Design a fixed shelf for a white lacquered bookcase, 350 mm deep. Zero is the middle of the case's width; depths run from its front.

- **Sides:** 1,140 apart, each with three 8 mm holes, 18 deep, level with the shelf's mid-thickness, at depths 47, 175 and 303.
- **Dividers:** one stands on the shelf, its mid-plane 100 right of zero. One meets the underside 174.7 left of zero. Both have upright tongues, 8 thick and 6 long, from depth 18 to the rear. They slide in from behind, and their fronts are at depth 4.
- **Backs:** 6 thick, flush with the rear. One reaches 6 below the shelf's top face, from the left side to the upper divider. The other reaches 6 above its underside, from the lower divider to the right side.

The shelf carries 250 N of books and shares load through the dividers. Weight and board cost count. We build 300 a year.

Between the two dividers, both backs cut into the rear edge, one from above and one from below. That sets the thickness. With rebates 6.5 deep, a 16 mm board would keep a 3 mm ledge; 18 mm keeps 5. Every further millimetre would add 0.3 kg.

I use MDF, sawn and then routed on both faces. The rebates are 6 mm in from the rear and give the backs 0.5 mm of play. The grooves are 8.2 wide and 6.5 deep, open at the rear. They end 13.9 mm behind the case's front, where the dividers cover them. They lie 275 mm apart, so they never meet back to back.

Each end is bored in a jig with three 8 mm holes, 24 deep, for 40 mm dowels. These leave 5 mm of board above and below. The front edge sits 1 mm behind the frame's, and the long edges have a 1 mm radius for the lacquer.

The model, in CadQuery:

```python
"""Second shelf. Its underside is at z = 0; y runs to the rear from the middle of the case's depth, 175 behind the case's front."""

from math import radians, tan
import cadquery as cq

WIDTH, DEPTH, HEIGHT = 1200, 350, 1800
FRAME = 30  # thickness of the sides, top and bottom
BOARD = 18  # thickness of the shelves and dividers: the next stock sheet above 16
EASE = 1  # radius on the case's open edges and the plinth's corners, which holds the lacquer
SHELF_SETBACK, DIVIDER_SETBACK = 1, 4  # behind the frame's front
TIERS = 5  # numbered from 0 at the bottom; deck n is the floor of tier n
LEAN = 13  # of the dividers, from upright
FOOT_X = 100  # from the case's middle to a divider's foot
TONGUE_W = 8
TONGUE_STOP = 14
FIT = 0.2  # for glue: across the groove, and between the divider's shoulders and the decks
BACKED = (1, 2, 3)  # the tiers whose wide bay is closed
BACK = 6  # thickness; glued into rebates, flush with the rear of the case
LAP = 6.5  # depth of rebates and grooves: a shelf with a back above and below keeps a ledge of 5
CORNER_DOWEL = dict(d=10, length=50, chamfer=1.5, face=21, edge=31)
DOWEL = dict(d=8, length=40, chamfer=1, face=18, edge=24)
ROWS = (-128, 0, 128)  # 32 mm system
PLINTH_H = 45
GLIDE_H = 5
SLOPE = tan(radians(LEAN))
REAR = DEPTH / 2
SPAN = WIDTH - 2 * FRAME
CASE_Z = GLIDE_H + PLINTH_H
CASE_H = HEIGHT - CASE_Z
TIER = (CASE_H - 2 * FRAME - (TIERS - 1) * BOARD) / TIERS
PITCH = TIER + BOARD
GROOVE_W = TONGUE_W + FIT
TONGUE_FRONT = DIVIDER_SETBACK + TONGUE_STOP - REAR
# thick, setback, dowel, z
DECKS = [(FRAME, 0, CORNER_DOWEL, 0),
         *[(BOARD, SHELF_SETBACK, DOWEL, FRAME + TIER + n * PITCH) for n in range(TIERS - 1)],
         (FRAME, 0, CORNER_DOWEL, CASE_H - FRAME)]


def way(tier):
    """1 where the divider stands and leans to the right, -1 to the left."""
    return (-1) ** tier


def divider_x(tier, z):
    """The divider's mid-plane at z above the tier's floor."""
    return way(tier) * (FOOT_X + z * SLOPE)


def deck_rebate(tier, head):
    """From and to in x: the rebate for a back's upper or lower edge, from the deck's end into the divider's groove."""
    return sorted((-way(tier) * SPAN / 2, divider_x(tier, head * TIER)))


level = 2

thick, setback, dowel, _ = DECKS[level]
panel = (
    cq.Workplane("XY", origin=(0, setback / 2, thick / 2))
    .box(SPAN, DEPTH - setback, thick)
    .edges("|X")
    .fillet(EASE)
)
for end in (-1, 1):
    holes = (
        cq.Workplane("YZ", origin=(end * SPAN / 2, 0, thick / 2))
        .pushPoints([(y, 0) for y in ROWS])
        .circle(dowel["d"] / 2)
        .extrude(-end * dowel["edge"])
    )
    panel = panel.cut(holes)
for tier, head, z in ((level, False, thick), (level - 1, True, 0)):
    if 0 <= tier < TIERS:
        groove = (
            cq.Workplane("XY", origin=(divider_x(tier, head * TIER), REAR, z))
            .slot2D(2 * (REAR - TONGUE_FRONT) + GROOVE_W, GROOVE_W, 90)
            .extrude(LAP, both=True)
        )
        panel = panel.cut(groove)
        if tier in BACKED:
            x0, x1 = deck_rebate(tier, head)
            rebate = cq.Workplane("XY", origin=((x0 + x1) / 2, REAR, z)).box(x1 - x0, 2 * BACK, 2 * LAP)
            panel = panel.cut(rebate)

result = panel
```
